- Second nut of a preloaded ball screw, pushed against a spacer ring. Datum: the face on that ring.
- Shaft 50. Balls 6.35 on a 50.8 circle, right hand, lead 10, four closed one-turn loops.
- Each loop has a deflector, 9.8 x 26.8 at the bore, slanted 35° from crosswise, put in from inside with a 0.1 bonding gap.
- Two 5 m6 x 16 dowels on a 66 circle stand 9.5 out of the datum face; screws in the ring turn and lock the nut by them. Midway between the dowels, on one side, the groove passes 15 from the face.
- Outer end, at most 85 away: wiper ring 60.8 x 7, stopped by two radial M4 screws.
- Must slide through a 75 H7 bore.
- Peaks: 53 kN towards the ring, 94 Nm on the dowels.
- No thread grinding, and no cutting after hardening.
- Yearly need: 3,000.

The dowels set where the groove must start, so their reamed holes are the datum for the slots and the groove. On a 66 circle they leave 1.9 of steel to the groove's root and 1.9 to the outside. At 94 Nm each dowel pushes with 1.4 kN.

Turned 31CrMoV9 suits a race that can't be ground. The groove, of radius 3.3, is cut last in stress-relieved steel, then nitrided and polished.

The four 10 x 27 slots are 12.5 apart and turned 90° from one to the next. The first is centred 20 from the face, midway between two turns of the groove; one lead nearer, its edge would all but break into the face. The last ends at 67.4, just short of the wiper's recess at 70; that makes the nut 77 long.

The outside is 74.8, for a free pass through the bore. The last 14.5 is reduced to 74.3 and chamfered as a lead-in. It still leaves 6.6 of wall for the M4 threads.

The model, in CadQuery:

```python
"""Plain nut."""

from math import acos, asin, atan, cos, degrees, hypot, pi, radians, sin
import cadquery as cq

SHAFT_D = 50
LEAD = 10
BALL_D = 6.35
BALL_CIRCLE = 50.8
GROOVE_R, CONTACT_ANGLE = 3.3, 45  # gothic arch
PLAY = 0.04  # of one nut along the shaft, set by the grade of its balls
SHOULDER_R, SHOULDER_RISE = 0.9, 0.05  # the groove's rounded edges begin at 71 degrees, and would run out this far beyond the land
LEAD_ANGLE = degrees(atan(LEAD / (pi * BALL_CIRCLE)))
LAND = (BALL_CIRCLE - SHAFT_D) / 2  # from a ball's centre to the shaft's crest, and to the nut's bore
ARCH = (GROOVE_R - BALL_D / 2) * sin(radians(CONTACT_ANGLE))  # a flank's centre lies off the ball's, radially
ARCH_SIDE = ARCH - PLAY / 4  # and sideways
NUT_D = 74.98  # the first nut's locating diameter; here only a reach for cuts that must pass the outside
PLAIN_D = 74.8  # spacer and plain nut pass freely through the housing's 75 H7
NUT_BORE = BALL_CIRCLE + 2 * LAND
PLAIN_L = 77
BAND_D, BAND_L = 74.3, 14.5  # lead-in at the plain nut's end
CHAMFER, EDGE = 1, 0.4
LOOPS = 4
LOOP_STEP = LEAD * (1 + 1 / LOOPS)
SLOT_W, SLOT_L, SLOT_SLANT = 10, 27, 35
PLAIN_SLOT_Z = -20
PIN_D = 5
PIN_CIRCLE = 66
PIN_HOLE_DEPTH, PIN_DRILL_D, PIN_DRILL_DEPTH = 7, 4.8, 7.5
RECESS_D = 61
RECESS_DEPTH = 7
RECESS_R = 0.4
WIPER_T = RECESS_DEPTH
GRUB_D = 4  # ISO 4026


def polar(r, angle, z=0):
    return (r * cos(radians(angle)), r * sin(radians(angle)), z)


def radial(r, angle, z):
    """A place whose z axis points away from the screw's."""
    return cq.Plane(origin=polar(r, angle, z), xDir=(0, 0, 1), normal=polar(1, angle))


def loop_places(z, angle):
    return [cq.Location((0, 0, z - i * LOOP_STEP), (0, 0, 1), angle - i * 360 / LOOPS) for i in range(LOOPS)]


PLAIN_LOOPS = loop_places(PLAIN_SLOT_Z, 0)
PINS = [polar(PIN_CIRCLE / 2, side) for side in (90, 270)]
PLAIN_GRUBS = [radial(BAND_D / 2, side, WIPER_T / 2 - PLAIN_L) for side in (0, 180)]


def one_turn(section):
    """A section square to the helix (x is the radius), swept from half a turn before the x axis to half a turn after."""
    return (
        section.sweep(cq.Wire.makeHelix(LEAD, LEAD, BALL_CIRCLE / 2), isFrenet=True)
        .rotate((0, 0, 0), (0, 0, 1), 180)
        .translate((0, 0, -LEAD / 2))
    )


def flank(r, angle):
    """A point at r from the centre of the groove's upper flank, the angle in radians."""
    return BALL_CIRCLE / 2 - ARCH + r * cos(angle), -ARCH_SIDE + r * sin(angle)


def groove():
    """One turn of the gothic arch with its rounded edges."""
    rim = BALL_CIRCLE / 2 + LAND - SHOULDER_RISE
    side = (LEAD - 0.5) / 2
    top = asin(ARCH_SIDE / GROOVE_R)  # where the flanks meet
    end = acos((LAND - SHOULDER_RISE + SHOULDER_R + ARCH) / (GROOVE_R + SHOULDER_R))  # where the rounded edge begins
    apex_x = flank(GROOVE_R, top)[0]
    mid_x, mid_y = flank(GROOVE_R, (top + end) / 2)
    end_x, end_y = flank(GROOVE_R, end)
    centre_x, centre_y = flank(GROOVE_R + SHOULDER_R, end)
    round_x = centre_x - SHOULDER_R * cos(end / 2)
    round_y = centre_y - SHOULDER_R * sin(end / 2)
    square = cq.Plane(
        origin=(0, 0, 0),
        xDir=(1, 0, 0),
        normal=(0, -cos(radians(LEAD_ANGLE)), -sin(radians(LEAD_ANGLE))),
    )
    return one_turn(
        cq.Workplane(square)
        .moveTo(rim - 1, -side)
        .lineTo(rim, -side)
        .lineTo(rim, -centre_y)
        .threePointArc((round_x, -round_y), (end_x, -end_y))
        .threePointArc((mid_x, -mid_y), (apex_x, 0))
        .threePointArc((mid_x, mid_y), (end_x, end_y))
        .threePointArc((round_x, round_y), (rim, centre_y))
        .lineTo(rim, side)
        .lineTo(rim - 1, side)
        .close()
    )


def slot_mouths(nut, d):
    """The edges in which the slots break through a nut's barrel."""

    def is_mouth(edge):
        middle = edge.positionAt(0.5)
        return edge.geomType() not in ("LINE", "CIRCLE") and abs(hypot(middle.x, middle.y) - d / 2) < 0.01

    return nut.edges().filter(is_mouth)


floor = RECESS_DEPTH - PLAIN_L
nut = (
    cq.Workplane("XZ")
    .moveTo(NUT_BORE / 2, 0)
    .lineTo(NUT_BORE / 2, floor)
    .lineTo(RECESS_D / 2 - RECESS_R, floor)
    .tangentArcPoint((RECESS_R, -RECESS_R))
    .lineTo(RECESS_D / 2, EDGE - PLAIN_L)
    .lineTo(RECESS_D / 2 + EDGE, -PLAIN_L)
    .lineTo(PLAIN_D / 2, -PLAIN_L)
    .lineTo(PLAIN_D / 2, -EDGE)
    .lineTo(PLAIN_D / 2 - EDGE, 0)
    .close()
    .revolve(360, (0, 0, 0), (0, 1, 0))
)

reach = (SLOT_L - SLOT_W) / 2
outline = cq.Wire.makePolygon([(-reach, 0, 0), (0, 0, 0), (reach, 0, 0)]).offset2D(SLOT_W / 2)[0]
slot = (
    cq.Workplane("YZ")
    .placeSketch(cq.Sketch().face(outline, angle=-SLOT_SLANT).clean())
    .extrude(NUT_D)
)
slots = cq.Workplane().newObject([slot.val().moved(at) for at in PLAIN_LOOPS])
nut = nut.cut(slots)
nut = slot_mouths(nut, PLAIN_D).chamfer(EDGE)

# the band
band = (
    cq.Workplane("XZ")
    .polyline([
        (BAND_D / 2 - CHAMFER, -PLAIN_L), (NUT_D, -PLAIN_L), (NUT_D, BAND_L - PLAIN_L),
        (BAND_D / 2, BAND_L - PLAIN_L), (BAND_D / 2, CHAMFER - PLAIN_L),
    ])
    .close()
    .revolve(360, (0, 0, 0), (0, 1, 0))
)
nut = nut.cut(band)

turn = groove()
for i in range(-6, 3):
    nut = nut.cut(turn.translate((0, 0, PLAIN_SLOT_Z + (i + 0.5) * LEAD)))

nut = (
    nut.copyWorkplane(cq.Workplane("XY"))
    .pushPoints(PINS)
    .cskHole(PIN_D, PIN_D + 2 * EDGE, 90, PIN_HOLE_DEPTH)
    .pushPoints(PINS)
    .hole(PIN_DRILL_D, PIN_DRILL_DEPTH)
)
for place in PLAIN_GRUBS:
    nut = (
        nut.copyWorkplane(cq.Workplane(place))
        .pushPoints([(0, 0)])
        .cskHole(GRUB_D, GRUB_D + 2 * EDGE, 90, (BAND_D - NUT_BORE) / 2)
    )

result = nut
```
